Heights are from the underside of the tip.

- Job: hold 1 to 35 ml of shaken cell culture, up to 50 ml in storage, then go into a centrifuge. The level is read through the wall, 0.5 to 50 ml within 5%.
- Holders: 29.8 mm block holes. Rotor adapters have 29 to 30 mm bores and a 70° seat for a 15 mm cone.
- Spinning: up to 6.4 MPa inside at the foot of the barrel, in such an adapter.
- Screw cap: covers everything above 103 mm and stops on the rim at 113 mm. Its round thread is Ø31.1, pitch 2.5, two starts, 0.85 deep, engaged from 104.5 to 112 mm.
- Cap's sealing ring: enters the mouth with a Ø27.04 nose. Its Ø27.64 land ends up 3.9 to 4.4 mm below the rim and needs 0.3 mm of squeeze on diameter.
- 0 to 37 °C; ethanol wipes; sterilised by radiation.
- 2 million a year, thrown away after use.

At 6.4 MPa a wall of about 1 mm cannot hold alone, so it must stretch onto the adapter without breaking. Medical polypropylene allows that: from 27.8 mm at the shoulder to a 30 mm bore is 8%, against a yield strain of about 10%.

Injection moulding over a core gives the accurate bore that seal and scale need. Walls fall from 1.2 mm in the cone to 1.0 mm at the neck, along the flow from a gate dimple in the tip. The barrel tapers by 0.5° a side from 29.3 mm, to draw from a one-piece cavity; a 29 mm adapter bore must therefore end about 75 mm up. Splits form the neck above 101.2 mm, away from the seal.

The bore is 27.34 mm where the land rests. The last 1 mm flares by 0.25 mm a side to lead the ring in. The thread is formed in a Ø31.1 band with ramped ends.

Ticks are 0.15 mm ridges, each at the height where the tapered bore holds its volume.

The part in CadQuery (millimetres):

```python
"""Tube."""

from math import asin, cos, degrees, pi, radians, sin, sqrt, tan
import cadquery as cq

LENGTH = 115  # with the cap
BARREL_D = 29.3  # under the thread, where the barrel is widest
DRAFT = 0.5  # degrees a side; the barrel narrows toward the cone
CONE_L, CONE_ANGLE = 15, 35  # the conical face, to which the rounded tip adds 1 of length; degrees a side
TIP_R, SHOULDER_R = 2.5, 6
SEAM_DROP, SEAM_STEP = 1.8, 0.05  # the neck's splits meet the barrel's cavity so far under the cap
CONE_WALL, BARREL_WALL = 1.2, 1.1
MOUTH_D = 27.4  # the bore's draft runs on to the rim
MOUTH_LEAD, MOUTH_FLARE, MOUTH_R = 1, 0.25, 0.2  # taper that leads the lip in, and the rim's edges
DIMPLE_D, DIMPLE_H = 2.2, 0.3  # sinks the gate's stub in the tube's tip
THREAD_D = 31.1
THREAD_L = 7.5
THREAD_LEAD_IN, RUN_OUT = 1.5, 0.5
TICKS_AT = -122  # degrees from +X to their left ends
TICK_H = 0.15
TICKS = [  # millilitres, width at the foot, degrees of arc
    ([0.5, 1, 2, 3, 4, 5], 0.4, 18),
    ([ml + 2.5 for ml in range(5, 45, 5)], 0.4, 22),
    (range(10, 55, 5), 0.6, 22),
]
CAP_H = 12
TOP_T = 2
ROOT_R = 0.3
CAP_Z = LENGTH - CAP_H
TUBE_L = LENGTH - TOP_T
SEAM_Z = CAP_Z - SEAM_DROP
SLOPE = tan(radians(CONE_ANGLE))
SHOULDER_Z = CONE_L + TIP_R * (1 - sin(radians(CONE_ANGLE)))
SHOULDER_D = BARREL_D - 2 * (SEAM_Z - SHOULDER_Z) * tan(radians(DRAFT))
TIP_D = SHOULDER_D - 2 * SHOULDER_Z * SLOPE
FLOOR_Z = DIMPLE_H + CONE_WALL
FLOOR_D = TIP_D + 2 * FLOOR_Z * SLOPE - 2 * CONE_WALL * sqrt(1 + SLOPE**2)
BORE_D = SHOULDER_D - 2 * BARREL_WALL
BORE_Z = FLOOR_Z + (BORE_D - FLOOR_D) / 2 / SLOPE
MOUTH_Z = TUBE_L - MOUTH_LEAD
THREAD_Z = CAP_Z + THREAD_LEAD_IN
THREAD_TOP = THREAD_Z + THREAD_L


def level(ml):
    """Height of the liquid over the tube's tip."""
    left = 1000 * ml
    for r0, z0, r1, z1 in ((FLOOR_D / 2, FLOOR_Z, BORE_D / 2, BORE_Z), (BORE_D / 2, BORE_Z, MOUTH_D / 2, MOUTH_Z)):
        slope = (r1 - r0) / (z1 - z0)
        r = (r0**3 + 3 * slope * left / pi) ** (1 / 3)
        if r <= r1:
            return z0 + (r - r0) / slope
        left -= pi * (r1**3 - r0**3) / (3 * slope)


def tube_wall():
    """Half section of the tube, with its rim rounded."""
    barrel, neck, crest = BARREL_D / 2, BARREL_D / 2 + SEAM_STEP, THREAD_D / 2
    mouth = MOUTH_D / 2 + MOUTH_FLARE
    wall = cq.Sketch().polygon([
        # outside
        (0, DIMPLE_H), (DIMPLE_D / 2 - DIMPLE_H, DIMPLE_H), (DIMPLE_D / 2, 0), (TIP_D / 2, 0),
        (SHOULDER_D / 2, SHOULDER_Z), (barrel, SEAM_Z), (neck, SEAM_Z),
        (neck, THREAD_Z - RUN_OUT), (crest, THREAD_Z), (crest, THREAD_TOP - RUN_OUT), (neck, THREAD_TOP),
        (neck, TUBE_L),
        # room that holds the culture
        (mouth, TUBE_L), (MOUTH_D / 2, MOUTH_Z), (BORE_D / 2, BORE_Z), (FLOOR_D / 2, FLOOR_Z), (0, FLOOR_Z),
        (0, DIMPLE_H),
    ])
    for r, z, radius in (
        (TIP_D / 2, 0, TIP_R),
        (SHOULDER_D / 2, SHOULDER_Z, SHOULDER_R),
        (neck, THREAD_Z - RUN_OUT, ROOT_R),
        (neck, THREAD_TOP, ROOT_R),
        (DIMPLE_D / 2 - DIMPLE_H, DIMPLE_H, ROOT_R),
        (FLOOR_D / 2, FLOOR_Z, TIP_R - CONE_WALL),
        (BORE_D / 2, BORE_Z, SHOULDER_R - CONE_WALL),
        (neck, TUBE_L, MOUTH_R),
        (mouth, TUBE_L, MOUTH_R),
    ):
        wall.reset().vertices(cq.NearestToPointSelector((r, z, 0))).fillet(radius)
    return wall.reset()


def on_wall(z):
    """The place on the outside's half section at that height, leaning with the wall."""
    draft, cone = radians(DRAFT), radians(CONE_ANGLE)
    # Centre of the shoulder's arc
    tangent = SHOULDER_R * tan((cone - draft) / 2)
    centre_r = SHOULDER_D / 2 + tangent * sin(draft) - SHOULDER_R * cos(draft)
    centre_z = SHOULDER_Z + tangent * cos(draft) + SHOULDER_R * sin(draft)
    if z > SEAM_Z:  # neck
        r, lean = BARREL_D / 2 + SEAM_STEP, 0
    elif z >= centre_z - SHOULDER_R * sin(draft):  # barrel
        r, lean = SHOULDER_D / 2 + (z - SHOULDER_Z) * tan(draft), draft
    elif z > centre_z - SHOULDER_R * sin(cone):  # shoulder
        lean = asin((centre_z - z) / SHOULDER_R)
        r = centre_r + SHOULDER_R * cos(lean)
    else:  # cone
        r, lean = TIP_D / 2 + z * SLOPE, cone
    return cq.Location(cq.Vector(r, z, 0), cq.Vector(0, 0, 1), -degrees(lean))


tube = cq.Workplane("XZ").placeSketch(tube_wall()).revolve(360, (0, 0, 0), (0, 1, 0))

# Ticks: ridges added to the wall, with ramps that strip from the cavity
for volumes, width, arc in TICKS:
    ridges = (
        cq.Sketch()
        .push([on_wall(level(ml)) for ml in volumes])
        .polygon([(TICK_H, 0), (-TICK_H, width), (-TICK_H, -width), (TICK_H, 0)])
        .reset()
    )
    tube = tube.union(
        cq.Workplane("XZ")
        .transformed(rotate=(0, TICKS_AT, 0))
        .placeSketch(ridges)
        .revolve(arc, (0, 0, 0), (0, 1, 0))
    )

result = tube
```
